- Job: insulate one band of a washing tank's rear wall, outside, between two stiffening belts.
- Datum: middle of the tank's length, top of its floor, outer face of the wall.
- The belts leave the band free from 615 to 995 mm up. The wall is 2806 mm long.
- The end walls carry insulation 25 mm thick, whose rear edges stop 1 mm short of this wall's outer plane. This part has to cover those edges.
- Six M24 nuts, 36 mm across flats and 40 mm high, sit on the wall at 760 mm up and ±230, ±690 and ±1150 mm along. They are undone on site with an open spanner, which needs the outer 15 mm of each nut.
- A cable tray on the lower belt begins 87 mm out from the wall.
- Bath up to 70 °C, hall 20 °C, heaters 63 kW. Damp air, some splashes.
- Quantity: 12 a year.

The nuts set the thickness. They are 40 mm high and the spanner needs 15 mm, so 25 mm is left for insulation. At 0.04 W/mK that passes 80 W/m² (0.04 x 50 / 0.025), or about 86 W over the whole sheet, which is little beside 63 kW of heaters.

The material is closed-cell EPDM foam, which takes 70 °C and doesn't soak up splashes. It is cut from flat sheet and glued to the wall.

The sheet is 2856 mm long, 25 mm past the wall at each end, so it covers the edges of the end insulation and finishes flush with its outer face. Its height of 376 mm leaves 2 mm to each belt, so it goes in without buckling. Six 50 mm holes clear the nuts, which measure 41.6 mm over their corners, by about 4 mm all round. The nuts can then be undone with the insulation in place.

The model, in build123d:

```python
"""Rear insulation C."""

from build123d import *

BELT = (100, 50, 3)
TANK_L = 2800
TANK_H = 1623
TANK_SHEET = 3
WALL_X = TANK_L / 2 + TANK_SHEET
BELT_Z = (290, 590, 1020, TANK_H - TANK_SHEET - BELT[1] / 2)
FOAM, FOAM_HOLE, FOAM_PLAY = 25, 50, 2
BANDS = list(zip((0, *(z + BELT[1] / 2 for z in BELT_Z)), (z - BELT[1] / 2 for z in BELT_Z)))
EMITTER_H = 75
WALL_EMITTERS, WALL_EMITTER_PITCH, WALL_EMITTER_Z = 6, 460, 1010
FLOOR_EMITTER_X = (-1030, -550, -200, 200, 550, 1030)
SKID = (30, 15, 3)
STUB_X = -400
STUD_X = 250
CUT = Mode.SUBTRACT
FRONT = Plane.XZ  # x across, y up, normal toward the viewer


def spaced(count, pitch, middle=0):
    return [middle + (k - (count - 1) / 2) * pitch for k in range(count)]


def about(size, middle=0):
    return middle - size / 2, middle + size / 2


def block(x, y, z, mode=Mode.ADD):
    """A box between two values on each axis."""
    with Locations(tuple(sum(span) / 2 for span in (x, y, z))):
        Box(*(abs(b - a) for a, b in (x, y, z)), mode=mode)


def rounds(d, start, end, at=((0, 0),), plane=Plane.XY, mode=Mode.ADD):
    """Cylinders square to a plane."""
    with BuildSketch(plane.offset(start)) as circles:
        with Locations(*at):
            Circle(d / 2)
    extrude(circles.sketch, end - start, dir=plane.z_dir, mode=mode)


def holes(d, start, end, at=((0, 0),), plane=Plane.XY):
    if at:
        rounds(d, start, end, at, plane, CUT)


WALL_EMITTER_X = spaced(WALL_EMITTERS, WALL_EMITTER_PITCH)
NECKS = [(x, SKID[1] + EMITTER_H / 2) for x in FLOOR_EMITTER_X]
STUBS, STUDS = ([(x, WALL_EMITTER_Z - along) for x in WALL_EMITTER_X] for along in (STUB_X, STUD_X))
PORTS = NECKS + STUBS + STUDS
band = 2
pierced = True

low, high = BANDS[band]
with BuildPart() as part:
    block(about(2 * (WALL_X + FOAM)), (-FOAM, 0), (low + FOAM_PLAY, high - FOAM_PLAY))
    holes(FOAM_HOLE, 0, FOAM, [(x, z) for x, z in PORTS if pierced and low < z < high], FRONT)

result = part.part
```
